- Hides the rivets and edges of a lamp arm's last joint; hands touch it all day. One lies on each side, 40,000 a year.
- It covers a steel plate shaped as a disc of 23 mm radius with a nose of 10.5 mm radius, centred 37.1 mm away.
- M5 bolts pass through both centres. On each, a steel collar 8 mm across and 4.5 long stands on the plate and carries the clamping force.
- Bolt heads of 9.5 mm or washers of 10 mm rest on the collars. At the disc's centre a head stands 3 mm high on one side of the joint. On the other, disc springs 10 mm across and a lock nut follow the washer, and the bolt's end stands 10.7 mm above the collar.
- Rivet heads, 7 mm across and 1.2 high, lie 13.4 and 15 mm from the disc's centre, away from the nose. Left and right are mirrored.
- A knob turns about the nose's bolt. Its arms sweep 19.5 mm radius, 9 mm above the plate.

No clamping force reaches this part, so a thin white ABS moulding will do. I make it symmetrical about the line through both bolts, and one mould then serves both sides of the joint.

Its outline stands 1 mm outside the plate's all round, and it rises 4.5 mm above the plate, the same as the collars. Each bolt has a boss down to the plate, with a hole a little over 8 mm. The bolt's head overlaps that hole by about 0.6 mm all round, enough to keep the cover on without squeezing it hard.

Walls are 1.5 mm, which leaves at least 3 mm of height inside for the 1.2 mm rivet heads. Round the main bolt the top swells to 7 mm, with a dimple in the middle where the head lies almost flush. On the joint's other side the dimple takes the washer and springs; the nut stands above it, and the bolt's end is 8.2 mm proud of the swelling. The swelling falls away toward the rim, so it passes well below the knob's arms. The upper edge is rounded to 3 mm for the hand, and the sides have 2 degrees of draft.

A cover that ended on the plate's outer face would hide the rivets but not the plate's own edge, 1.5 mm thick, and hands reach that edge. So a lip 0.8 mm thick runs down round it, with 0.2 mm of play, while the rest of the wall stands on the outermost 0.5 mm of the plate. The lip is 1.2 mm deep and ends 0.3 mm short of the plate's inner face, clear of what turns between the two plates. A fingertip in that gap can still find the plate's inner corner, so the plate must be tumbled smooth before it is plated.

At the ends of its tilt the lamp's head meets the lip and not the plate, up to 2 degrees sooner. The plate's edge, close behind, backs the lip there. I tell the joint's designer of the smaller tilt.

The part in FreeCAD (millimetres):

```python
"""Wrist cover."""

import FreeCAD as App
import Part
from FreeCAD import Vector
from math import acos, atan, atan2, cos, hypot, radians, sin, tan

WRIST_R = 23
NOSE_R = 10.5
COVER_WALL, COVER_RIM, COVER_DOME, COVER_EDGE, DIMPLE_R = 1.5, 4.5, 2.5, 3, 6
BOLT_COLLAR = 8  # steel collars carry each bolt's force past the covers
LIP_T, LIP_H, LIP_PLAY = 0.8, 1.2, 0.2  # a lip hides the plate's edge, and ends 0.3 short of its inner face
NOSE = Vector(-37, 0, 3)  # the tilt bolt from the wrist's centre, in the lamp's axes; only the length is used here
NOSE_L = NOSE.Length


def wrist_outline(inset=0, z=0):
    """A disc with a nose along x, for the tilt bolt."""
    flank = acos((WRIST_R - NOSE_R) / NOSE_L)
    c, s = cos(flank), sin(flank)
    back, nose = WRIST_R - inset, NOSE_R - inset
    a = Vector(back * c, back * s, z)
    b = Vector(back * c, -back * s, z)
    d = Vector(NOSE_L + nose * c, -nose * s, z)
    e = Vector(NOSE_L + nose * c, nose * s, z)
    return Part.Wire([
        Part.Arc(a, Vector(-back, 0, z), b).toShape(),
        Part.LineSegment(b, d).toShape(),
        Part.Arc(d, Vector(NOSE_L + nose, 0, z), e).toShape(),
        Part.LineSegment(e, a).toShape(),
    ])


def cover_outline(inset=0, z=0):
    """The plate's outline, let out by the lip and its play."""
    return wrist_outline(inset - LIP_T - LIP_PLAY, z)


def tapered(outline, inset, z, height, taper=2):
    """A solid on the outline at z, its sides leaning in by the taper in degrees."""
    top_inset = inset + height * tan(radians(taper))
    return Part.makeLoft([outline(inset, z), outline(top_inset, z + height)], True, True)


def domed(outline, r, inset, lip=0):
    """The outside of a joint cover, or with an inset its hollow; a lip reaches below the plate's outer face."""
    dimple, rim = DIMPLE_R + inset / 2, COVER_RIM - inset  # the bolt's head lies in the dimple
    body = tapered(outline, inset, -lip, lip + rim)
    top = max(body.Faces, key=lambda f: f.CenterOfMass.z)
    body = body.makeFillet(COVER_EDGE - inset, top.Edges)
    x0, x1 = dimple + 2, r - COVER_EDGE - 0.3
    # the crown leaves the dimple with a slope of -0.07
    slope = atan2(COVER_DOME, x1 - x0)
    sag = hypot(x1 - x0, COVER_DOME) / 2 * tan((slope - atan(0.07)) / 2)
    middle = Vector((x0 + x1) / 2 + sag * sin(slope), 0, rim + COVER_DOME / 2 + sag * cos(slope))
    crown, foot, inner = Vector(x0, 0, rim + COVER_DOME), Vector(x1, 0, rim), Vector(dimple, 0, rim)
    profile = Part.Wire([
        Part.Arc(crown, middle, foot).toShape(),
        Part.LineSegment(foot, inner).toShape(),
        Part.LineSegment(inner, crown).toShape(),
    ])
    dome = Part.Face(profile).revolve(Vector(0, 0, 0), Vector(0, 0, 1), 360)
    return body.fuse(dome).removeSplitter()


bolts = [(0, 0), (NOSE_L, 0)]

cover_r = WRIST_R + LIP_T + LIP_PLAY
plate_room = tapered(wrist_outline, -LIP_PLAY, -LIP_H, LIP_H)
cap = domed(cover_outline, cover_r, 0, LIP_H).cut(plate_room)
cap = cap.cut(domed(cover_outline, cover_r, COVER_WALL))

# bosses down to the plate
for x, y in bolts:
    boss = Part.makeCone(5.4, 5.7, COVER_RIM - 0.5, Vector(x, y, 0))
    bore = Part.makeCone(BOLT_COLLAR / 2 + 0.2, BOLT_COLLAR / 2 + 0.05, 2 * COVER_RIM, Vector(x, y, 0))
    cap = cap.fuse(boss).cut(bore)

result = cap.removeSplitter()
Part.show(result)
```
